Please design the housing for a motor's cooling fan, together with a place to wire it. Zero is the seat on the motor's rear face; minus is rearward, x right as seen from the motor's front, y up.

At the seat there is a 148 mm register, 3.5 mm deep, with four M6 threads on a 168 mm circle turned 20°. The fan's impeller is 136 mm across. The fan hangs on a wire guard fixed by four M4 screws on a 162 mm circle, at 0° and 90°, and reaches 64 mm forward of it. It mustn't pass the seat.

The 5 mm fan lead leaves the fan 18 mm forward of the guard, behind the blades, and ends on a three-pole block, 14 × 28 × 15 mm high, with one M3 screw. Provide an earth screw too. The site cable enters from the right through M16 × 1.5. The wiring must be dry and reachable from above. Stay within 100 mm of the shaft line, sideways and in height. 600 a year, outdoors-grade black finish.

A duct and a terminal box in one piece save a joint to seal. I sand cast it in A356, with one core for the bore and one for the box.

The cowl is 75 mm long, so the fan ends 11 mm short of the seat. The bore is 140 mm at the guard, 2 mm clear of the blades, and opens by 1° toward the seat as casting draft. Four ribs along the outside carry the guard's threads; four ears take the M6 screws. A 147.8 mm pilot centres it.

The box is 62 mm square and sits at the upper right, its top 88 mm above the shaft. Walls are at least 4.5 mm, with a threaded post in each corner for a lid. A 10 mm wide rib under the floor, from z = -61 to the box's front at z = -6, keeps the M3 and M4 threads blind, so they don't leak. A raised boss with a 9 mm hole takes a grommet for the lead. The M16 entry has only three turns in its wall, enough for a light gland.

The pattern leaves the sand along the shaft line. A boss for each thread would trap 19 mm of sand between the two, so they share the rib. The rib and the box's left side and underside widen by 1° toward the seat, which is 1.1 mm over the box's 62 mm; straight sides would drag in the sand. The lid's and the gland's faces have the same draft in their machining stock and are milled flat. The mould parts at z = -6, at the box's front and the backs of the ears, so the box's front corners are square. In the last 6 mm the cowl's draft runs the wrong way by 0.1 mm, which rapping the pattern frees.

The part in CadQuery (millimetres):

```python
"""Fan cowl."""

import math
import cadquery as cq

LEAD_IN = 0.5
DRAFT = 1
CAST_R = 3
PITCH = {3: 0.5, 4: 0.7, 5: 0.8, 6: 1, 8: 1.25, 10: 1.5, 12: 1.75}
CLEARANCE = {3: 3.4, 4: 4.5, 5: 5.5, 6: 6.6, 8: 9}
COWL_L, COWL_D, COWL_RIB_PCD, COWL_RIB_D = 75, 152, 162, 9
COWL_BORE = 140
COWL_PILOT_FIT = 147.8
COWL_PILOT_L = 3
COWL_PCD, COWL_TURN, COWL_EAR_D, COWL_EAR_T, COWL_SCREW = 168, 20, 13, 6, 6
BOX, BOX_X, BOX_Z, BOX_BOTTOM, BOX_TOP, BOX_R = 62, 45, -37, 60, 88, 3
BOX_WALL = 4.5
LID_PITCH = 49
LID_POST_D = 10
ENTRY = 16
ENTRY_Y = 75
ENTRY_Z = -45
GROMMET_X = 33
GROMMET_Y = 73
GROMMET_Z = -57
GROMMET_HOLE = 9
GROMMET_BOSS_D = 18
TERMINAL_X = 52
TERMINAL_Z = -27
BOX_EARTH_Z = -56
FLOOR_RIB_W, FLOOR_RIB_H = 10, 11
BOND_TAP = 9
GUARD_TAP = 10
LID_TAP = 8
TERMINAL_TAP = 7


def polar(radius, angle):
    return radius * math.cos(math.radians(angle)), radius * math.sin(math.radians(angle))


def circle_of(pcd, count, first=0):
    return [polar(pcd / 2, first + 360 * k / count) for k in range(count)]


def turned(points, angle):
    """Outline points turned about the origin; a corner's radius stays with it."""
    c, s = polar(1, angle)
    return [(x * c - y * s, x * s + y * c, *rest) for x, y, *rest in points]


def four(x, y):
    return [(x, y), (-x, y), (-x, -y), (x, -y)]


COWL_HOLES = circle_of(COWL_PCD, 4, COWL_TURN)
GUARD_HOLES = circle_of(COWL_RIB_PCD, 4)
LID_HOLES = [(BOX_X + x, BOX_Z + z) for x, z in four(LID_PITCH / 2, LID_PITCH / 2)]


def rounded(points):
    """A flat shape through points; a third number rounds that corner."""
    shape = cq.Sketch().polygon([p[:2] for p in points + points[:1]])
    for p in points:
        if len(p) == 3:
            corner = cq.selectors.NearestToPointSelector((p[0], p[1], 0))
            shape = shape.reset().vertices(corner).fillet(p[2])
    return shape.reset()


def ring(points):
    """A body of revolution about Z through (radius, z) points."""
    return cq.Workplane("XZ").polyline(points).close().revolve(360, (0, 0, 0), (0, 1, 0))


def holes(places, way, d, depth):
    """Flat-bottomed holes that start at each place and run along the way."""
    return cq.Workplane().newObject(
        [cq.Solid.makeCylinder(d / 2, depth, cq.Vector(*p), cq.Vector(*way)) for p in places]
    )


def tap_drill(d):
    return round(d - PITCH[d] + 0.01, 1)


def drill_depth(d, depth):
    return depth + 3 * PITCH[d]


def tapped(places, way, d, depth):
    """Blind threads, with the tap drill's hole running on below them."""
    return holes(places, way, d, depth).add(holes(places, way, tap_drill(d), drill_depth(d, depth)))


def level(points, z):
    return [(x, y, z) for x, y in points]


def upright(points, y):
    return [(x, y, z) for x, z in points]


def top_plane(x, y, z):
    """A workplane that looks up; its local coordinates run along X and -Z."""
    return cq.Workplane(cq.Plane(origin=(x, y, z), xDir=(1, 0, 0), normal=(0, 1, 0)))


COWL_SWELL = COWL_L * math.tan(math.radians(DRAFT))
BOX_SWELL = BOX * math.tan(math.radians(DRAFT))
BOX_FLOOR = BOX_BOTTOM + BOX_WALL


def cowl_cone():
    return ring([(0, 0), (COWL_D / 2 + COWL_SWELL, 0), (COWL_D / 2, -COWL_L), (0, -COWL_L)])


def cowl_outline():
    """The cowl's guard end: a circle with four round-nosed ribs, blended in by the casting radius."""
    radius, nose, half = COWL_D / 2, COWL_RIB_PCD / 2, COWL_RIB_D / 2
    # Centre of the blend between the circle and a rib's side
    y = half + CAST_R
    x = math.sqrt((radius + CAST_R) ** 2 - y**2)
    lean = math.degrees(math.atan2(y, x))
    foot_x, foot_y = polar(radius, lean)
    dx, dy = polar(CAST_R, 225 + lean / 2)
    mid_x, mid_y = x + dx, y + dy
    rib = [
        (mid_x, -mid_y),
        (x, -half),
        (nose, -half),
        (nose + half, 0),
        (nose, half),
        (x, half),
        (mid_x, mid_y),
        (foot_x, foot_y),
        polar(radius, 45),
        polar(radius, 90 - lean),
    ]
    outline = cq.Workplane("XY", origin=(0, 0, -COWL_L)).moveTo(foot_x, -foot_y)
    for k in range(4):
        p = turned(rib, 90 * k)
        outline = (
            outline.threePointArc(p[0], p[1])
            .lineTo(*p[2])
            .threePointArc(p[3], p[4])
            .lineTo(*p[5])
            .threePointArc(p[6], p[7])
            .threePointArc(p[8], p[9])
        )
    return outline.close()


def box_mouth():
    """The terminal box's opening, with a screw post in each corner."""
    wall, post = BOX / 2 - BOX_WALL, (LID_PITCH - LID_POST_D) / 2
    return [p for k in range(4) for p in turned([(wall, post, 2), (post, post, 4), (post, wall, 2)], 90 * k)]


def box_plan():
    """The terminal box from above: draft on its left, the gland's face machined flat, square corners where the mould parts."""
    half = BOX / 2
    return [(-half - BOX_SWELL, -half), (half, -half), (half, half, BOX_R), (-half, half, BOX_R)]


def floor_rib():
    """The rib under the box's floor from above, from behind the earth screw to the box's front."""
    half, front = FLOOR_RIB_W / 2, -BOX_Z - BOX / 2
    back = half - BOX_EARTH_Z
    wide = half + (back - front) * math.tan(math.radians(DRAFT))
    return [(TERMINAL_X - wide, front), (TERMINAL_X + wide, front), (TERMINAL_X + half, back), (TERMINAL_X - half, back)]


def cowl_body():
    """The fan cowl without its holes."""
    room = (
        top_plane(BOX_X, BOX_TOP, BOX_Z)
        .placeSketch(rounded(box_mouth()))
        .extrude(BOX_FLOOR - BOX_TOP)
        .cut(cowl_cone())
        .cut(holes([(GROMMET_X, BOX_FLOOR, GROMMET_Z)], (0, 1, 0), GROMMET_BOSS_D, GROMMET_Y - BOX_FLOOR))
    )
    box = (
        top_plane(BOX_X, BOX_TOP, BOX_Z)
        .placeSketch(rounded(box_plan()))
        .extrude(BOX_BOTTOM - BOX_TOP - 2 * BOX_SWELL)
        # Cut the underside to its draft, sloping down toward the seat
        .cut(holes([(BOX_X, BOX_BOTTOM, BOX_Z - BOX / 2)], (0, *polar(-1, DRAFT)), 4 * BOX, BOX))
    )
    cowl = cowl_outline().extrude(COWL_L, taper=-DRAFT)
    for angle in (COWL_TURN, COWL_TURN + 90):
        cowl = cowl.union(
            cq.Workplane("XY").slot2D(COWL_PCD + COWL_EAR_D, COWL_EAR_D, angle).extrude(-COWL_EAR_T)
        )
    cowl = cowl.union(box).cut(room)
    # One rib under the floor keeps its two threads blind and traps no sand
    cowl = cowl.union(top_plane(0, BOX_BOTTOM, 0).polyline(floor_rib()).close().extrude(-FLOOR_RIB_H))
    pilot = COWL_PILOT_FIT / 2
    return cowl.union(
        ring([(0, 0), (pilot, 0), (pilot, COWL_PILOT_L - LEAD_IN), (pilot - LEAD_IN, COWL_PILOT_L), (0, COWL_PILOT_L)])
    ).cut(
        ring([(0, COWL_PILOT_L), (COWL_BORE / 2 + COWL_SWELL, COWL_PILOT_L), (COWL_BORE / 2, -COWL_L), (0, -COWL_L)])
    )


result = (
    cowl_body()
    .cut(holes(level(COWL_HOLES, 0), (0, 0, -1), CLEARANCE[COWL_SCREW], COWL_EAR_T))
    .cut(tapped(level(GUARD_HOLES, -COWL_L), (0, 0, 1), 4, GUARD_TAP))
    .cut(tapped(upright(LID_HOLES, BOX_TOP), (0, -1, 0), 3, LID_TAP))
    .cut(holes([(BOX_X + BOX / 2, ENTRY_Y, ENTRY_Z)], (-1, 0, 0), ENTRY, BOX_WALL + 1))
    .cut(holes([(GROMMET_X, BOX_TOP, GROMMET_Z)], (0, -1, 0), GROMMET_HOLE, BOX_TOP - 55))
    .cut(tapped([(TERMINAL_X, BOX_FLOOR, TERMINAL_Z)], (0, -1, 0), 3, TERMINAL_TAP))
    .cut(tapped([(TERMINAL_X, BOX_FLOOR, BOX_EARTH_Z)], (0, -1, 0), 4, BOND_TAP))
)
```
